A track's idler sits in a sliding fork, and this piece joins the fork's two arms and takes the push of the tension screw. Take the screw's axis as zero.

The arms are 15 thick, centred 24 to the left and right, with their upper edges 39.5 below zero. The piece is welded on them. The flat end of an M12 hexagon head, 18 across flats, presses on its rear face. That face also stops against the ends of two fixed tubes when the fork is right back, so it must stay flat and free of weld. A small gusset will brace each joint from the front.

The worst push is 2.9 kN. Above hangs the track, with two rows of horns and a lane of at least 25 between them. Their tips are 33 above zero when the track is pulled straight, but on a slack track they come down to about 6. Quantity: 200 a year.

The push acts 39.5 mm above the arms, 115 N m in all. Two feet of 15 × 15 mm would have 102 MPa from that even without the gussets. Their groove welds, 4 deep on each side, would have about 190 MPa, and the gussets relieve them. So 15 mm S355 plate is enough. It is a flat outline, cut by laser with no machining, and the screw bears on the plain face.

The horns shape the top. Only a round crown of 11 mm radius, 22 wide, rises round the screw's axis, and it fits the lane. Beside it the shoulders lie 4 below the axis, about 10 under the tips of a slack track. The neck has 3 mm fillets and the outer corners are rounded by 10.

The plate is 63 wide, flush with the arms' outer faces, and open between the feet up to 20 below the axis. Each foot is bevelled by 4 on both sides. The groove welds go there, and the rear face stays clean.

CAD program (FreeCAD, mm):

```python
"""Yoke."""

import math
import FreeCAD as App
import Part
from FreeCAD import Vector

TRACK_T = 28                                # running face to lug tops
IDLER_D = 228
END_Z = TRACK_T + IDLER_D / 2               # axis of idlers and sprockets
RAIL_Y = 24                                 # each side of the middle of the track
ARM_W = 15
ARM_H = 35
YOKE_T = 15
ARM_Y = RAIL_Y - ARM_W / 2
TENSION_Z = 199                             # the tension screw's axis, above the ground
CROWN_R = 11
YOKE_SHOULDER = -4
BRIDGE_ARCH = -20
BRIDGE_R, NECK_R, ARCH_R = 10, 3, 4
FOOT_BEVEL = 4                              # for a groove weld along both sides of each foot
ARM_TOP = END_Z + ARM_H / 2


def bridge(width, gap, foot_z, shoulder, thickness):
    """A plate on two feet, with an arch between them. The tension screw's axis is the origin, and y is up."""
    foot = foot_z - TENSION_Z

    def upright_edges(shape):
        return [e for e in shape.Edges if abs(e.CenterOfMass.z - thickness / 2) < 0.001]

    plate = Part.makeBox(width, shoulder - foot, thickness, Vector(-width / 2, foot, 0))
    plate = plate.cut(Part.makeBox(gap, BRIDGE_ARCH - foot, thickness, Vector(-gap / 2, foot, 0)))
    crown = Part.makeCylinder(CROWN_R, thickness)
    neck = Part.makeBox(2 * CROWN_R, -shoulder, thickness, Vector(-CROWN_R, shoulder, 0))
    body = plate.multiFuse([crown, neck]).removeSplitter()
    for x, y, r in ((gap / 2, BRIDGE_ARCH, ARCH_R), (CROWN_R, shoulder, NECK_R), (width / 2, shoulder, BRIDGE_R)):
        corners = [e for e in upright_edges(body)
                   if math.dist((abs(e.CenterOfMass.x), e.CenterOfMass.y), (x, y)) < 0.001]
        body = body.makeFillet(r, corners)
    return body.makeChamfer(FOOT_BEVEL, [e for e in upright_edges(body) if abs(e.CenterOfMass.y - foot) < 0.001])


yoke = bridge(2 * (ARM_Y + ARM_W), 2 * ARM_Y, ARM_TOP, YOKE_SHOULDER, YOKE_T)

result = yoke
Part.show(result)
```
